The last part of a robot arm that carries 220 kg, to which customers bolt grippers and tools, often several times a week.

- Tool side: ISO 9409-1-160-6-M12, with six M12 threads on a 160 mm circle, a 100 mm centring recess and a 12 mm dowel hole on the same circle.
- Robot side: a reducer's flat output face, 148 mm across, with 12 M8 threads on an 80 mm circle.
- The tool face lies 17 mm from that output face.
- The reducer's fixed case lies 3 mm behind the output face.
- Peak torque about the axis: 1,960 N m.
- Release agent, water and dust.
- 300 a year.

Tools are changed often, so the threads must last: 42CrMo4, turned from bar and blackened. The disc is 196 mm across, 4 mm under the standard's 200, which leaves 12 mm of metal outside the M12 threads. These run through the full 17 mm. The reducer's fixed case lies only 3 mm behind them, so a tool screw that reaches in more than 20 mm would press on it and jam the axis. So the rim, which stays in sight with a tool on, is laser-marked "M12, max. 17 mm", and the manual's writer is asked to give the same limit.

Twelve countersunk M8 screws, ISO 10642, class 12.9, 20 mm long, and two dowels hold it to the reducer. Without the dowels each screw would have to carry 1,960 N m / (12 × 40 mm) = 4.1 kN by friction at peak. At 0.15 that is 27 kN of preload. Countersunk heads bear only 80% of a cap screw's load, so even class 12.9 gives about 23 kN, and 12 × 23 kN × 0.15 × 40 mm = 1,660 N m, 300 too little. The dowels are hardened, 12 mm thick and 24 mm long, on a 124 mm circle. They can take the whole peak alone: 1,960 N m / (2 × 62 mm) = 15.8 kN each, or 140 N/mm² of shear. They also place the disc on the reducer. Its output face needs two holes for them, 12 mm H7 and 13 mm deep, which are asked of the reducer's maker.

The screws are countersunk for the tool's sake. Cap heads, 8 mm high, would fill the 100 mm recess, which is 8 mm deep, up to the tool face: 13 mm across on an 80 mm circle, they would reach out to 93 mm and leave a ring only 3.5 mm wide for the tool's spigot. A solid spigot wouldn't enter. To sink them below the recess and keep 9 mm of steel under them, the disc would have to be 26 mm thick, 9 mm over the 17 mm asked. The reducer can't sit further back to make up for it, because the gears in the robot's hand fix the place of its input shaft. Countersunk heads go into the 9 mm floor itself, with 4 mm of steel below their cones, and leave the recess free to its full depth.

The part in FreeCAD (millimetres):

```python
"""Tool flange."""

import FreeCAD as App
import Part
from FreeCAD import Vector
from math import cos, radians, sin

HAND = 335                              # axis 5 to the tool flange
CLEAR = {5: 5.5, 6: 6.6, 8: 9, 10: 11, 12: 13.5, 16: 17.5, 20: 22}
SUNK_HEAD = {8: 17.9, 12: 26.9}         # ISO 10642
UP = Vector(0, 0, 1)
DOWN = Vector(0, 0, -1)


def around(n, r, start=0, skip=()):
    """n places on a circle of radius r, x and y of the plane."""
    return [Vector(r * cos(radians(start + 360 * k / n)), r * sin(radians(start + 360 * k / n)), 0) for k in range(n) if k not in skip]


def drill(d, depth, places, z, direction=DOWN):
    """Holes into the face at height z; the direction points into the metal."""
    return [Part.makeCylinder(d / 2, depth, q + Vector(0, 0, z), direction) for q in places]


def sink(d, places, z):
    """Countersinks for these screws."""
    r = SUNK_HEAD[d] / 2 + 0.3
    return [Part.makeCone(0, r, r, q + Vector(0, 0, z + 0.1 - r)) for q in places]


FLANGE_R, FLANGE_IN = 98, 318
FLANGE_PIN_R = 62                       # dowels between reducer and flange


def make_tool_flange(raw=False):
    """ISO 9409-1-160-6-M12; z = 0 on the reducer, z toward the tool. raw: without the holes."""
    thick = HAND - FLANGE_IN
    p = Part.makeCylinder(FLANGE_R, thick)
    p = p.makeChamfer(1, [e for e in p.Edges if e.CenterOfMass.z > thick - 0.01])
    p = p.cut(drill(100, 8, [Vector()], thick))
    if raw:
        return p
    holes = drill(12, thick, around(6, 80), thick)      # laser mark on the rim: M12, max. 17 mm
    holes += drill(12, 12, [Vector(80 * cos(radians(30)), 80 * sin(radians(30)), 0)], thick)
    p = p.cut(holes)
    p = p.cut(drill(CLEAR[8], thick, around(12, 40), thick))
    p = p.cut(sink(8, around(12, 40), thick - 8))       # heads under the recess's floor, clear of the tool's spigot
    p = p.cut(drill(12, 13, [Vector(0, y, 0) for y in (-FLANGE_PIN_R, FLANGE_PIN_R)], 0, UP))     # H7, for half a dowel each
    return p


result = make_tool_flange()
Part.show(result)
```
